Torque from an upright gearmotor reaches a bevel pinion through a short shaft that hangs in one sealed ball bearing, 45 x 85 x 19 mm. Counted from the bearing's upper face, the motor's 28 mm shaft with its 8 mm key comes down to 14 mm above it, and the motor's spigot ends 70.5 mm above it; the pinion's bore (28 mm, keyway 8 mm) reaches from 19.5 to 56 mm below, with a 0.5 mm setting shim between it and the bearing, and a 36 x 4 mm washer, countersunk for an M6 screw, against its lower end. Starting and braking bring up to 152 N·m and 4.6 kN on the teeth, 47 mm below the same face; the pinion has to come off for shimming, and 300 shafts a year are wanted.

Motor, bearing and pinion stand in one line, so the shaft is a socket above and a stub below. I turn it from tempered 42CrMo4 and grind the seats.

The socket is 54 mm across, which leaves 9.7 mm of wall over the keyway. Its mouth is 62 mm above the bearing's upper face, clear of the motor's spigot. The keyway is slotted from above and ends in a 10 mm cross hole, where the tool runs out.

The foot of the socket is the bearing's shoulder. One M6 screw in the lower end pulls pinion, shim and bearing ring up against it, so the pinion comes off for a new shim. For this the 45 mm seat stops 2 mm short of the bearing's lower face, and the stub 1 mm short of the end of the pinion's bore.

The weakest place is the 27.5 mm relief above the pinion. Bending there is 4,600 N x 30 mm / 2,042 mm³ = 68 MPa, and torsion 152,000/4,083 = 37 MPa, which is low for this steel.

CAD program (CadQuery, mm):

```python
"""Pinion shaft, upright as fitted; the bearing's upper face is at z = 8."""

import cadquery as cq

PITCH = {3: 0.5, 4: 0.7, 5: 0.8, 6: 1, 8: 1.25, 10: 1.5, 12: 1.75, 16: 2, 20: 2.5}
KEYS = {15: (5, 5, 3, 2.3), 28: (8, 7, 4, 3.3), 30: (8, 7, 4, 3.3), 45: (14, 9, 5.5, 3.8)}  # DIN 6885: width, height, depth in shaft, in hub
BEARING_6209 = (45, 85, 19)
TIGHT = 0.02
UNDERCUT = (2, 0.5)
PINION_BORE = 28
PINION_HUB_D = 54
PINION_WASHER_Z = -48
PINION_KEY_Z = (-45, -13)
PINION_SOCKET, KEYWAY_RUN_OUT = (14, 70), (21, 10)  # z of its floor and mouth; the cross hole in which its keyway ends: z, diameter
MOTOR_SHAFT = 28
PINION_BEARING_Z = -11
TOWER_FLOOR, PINION_STEP_Z = PINION_BEARING_Z + BEARING_6209[2], PINION_BEARING_Z + UNDERCUT[0]
PINION_TAP = (6, 15)


def turned(*profile):
    """Revolves (radius, height) corners about the z axis."""
    return cq.Workplane("XZ").polyline(profile).close().revolve(360, (0, 0, 0), (0, 1, 0))


def undercut(d, z):
    """The groove at a ground seat's shoulder, from z upward."""
    return (
        cq.Workplane("XY", origin=(0, 0, z))
        .circle((d + 1) / 2)
        .circle((d - UNDERCUT[1]) / 2)
        .extrude(UNDERCUT[0])
    )


def tapped(z, d, depth):
    pitch = PITCH[d]
    mouth = cq.Workplane("XY", origin=(0, 0, z))
    return mouth.circle(d / 2).extrude(depth).union(mouth.circle((d - pitch) / 2).extrude(depth + 2.5 * pitch))


def key_form(d, z):
    """A round-ended key on the +x side of a shaft along z, or its seat."""
    width, height, depth, _ = KEYS[d]
    return (
        cq.Workplane("YZ", origin=(d / 2 - depth, 0, sum(z) / 2))
        .slot2D(z[1] - z[0], width, 90)
        .extrude(height)
    )


def make_pinion_shaft():  # its screw clamps pinion, shim and bearing against the shoulder; the motor's shaft stands in its socket
    (floor, top), (run_out_z, run_out), journal, end = PINION_SOCKET, KEYWAY_RUN_OUT, BEARING_6209[0], PINION_WASHER_Z + 1
    seat_r, journal_r, hub_r = PINION_BORE / 2, (journal + TIGHT / 2) / 2, PINION_HUB_D / 2
    socket_r = MOTOR_SHAFT / 2
    key_width, _, _, key_depth = KEYS[MOTOR_SHAFT]

    shaft = turned(
        (0, end),
        (seat_r - 1, end),
        (seat_r, end + 1),
        (seat_r, PINION_STEP_Z),
        (journal_r - 1, PINION_STEP_Z),
        (journal_r, PINION_STEP_Z + 1),
        (journal_r, TOWER_FLOOR),
        (hub_r - 1, TOWER_FLOOR),
        (hub_r, TOWER_FLOOR + 1),
        (hub_r, top - 1),
        (hub_r - 1, top),
        (0, top),
    )
    socket = turned((0, floor), (socket_r, floor), (socket_r, top - 1), (socket_r + 1, top), (0, top))
    keyway = cq.Workplane("XY", origin=(0, 0, run_out_z)).box(
        socket_r + key_depth, key_width, top - run_out_z, centered=(False, True, False)
    )
    cross_hole = cq.Workplane("YZ", origin=(0, 0, run_out_z)).circle(run_out / 2).extrude(PINION_HUB_D)

    return (
        shaft.cut(undercut(journal, TOWER_FLOOR - UNDERCUT[0]))
        .cut(undercut(PINION_BORE, PINION_STEP_Z - UNDERCUT[0]))
        .cut(key_form(PINION_BORE, PINION_KEY_Z))
        .cut(tapped(end, *PINION_TAP))
        .cut(socket)
        .cut(keyway)
        .cut(cross_hole)
    )


result = make_pinion_shaft()
```
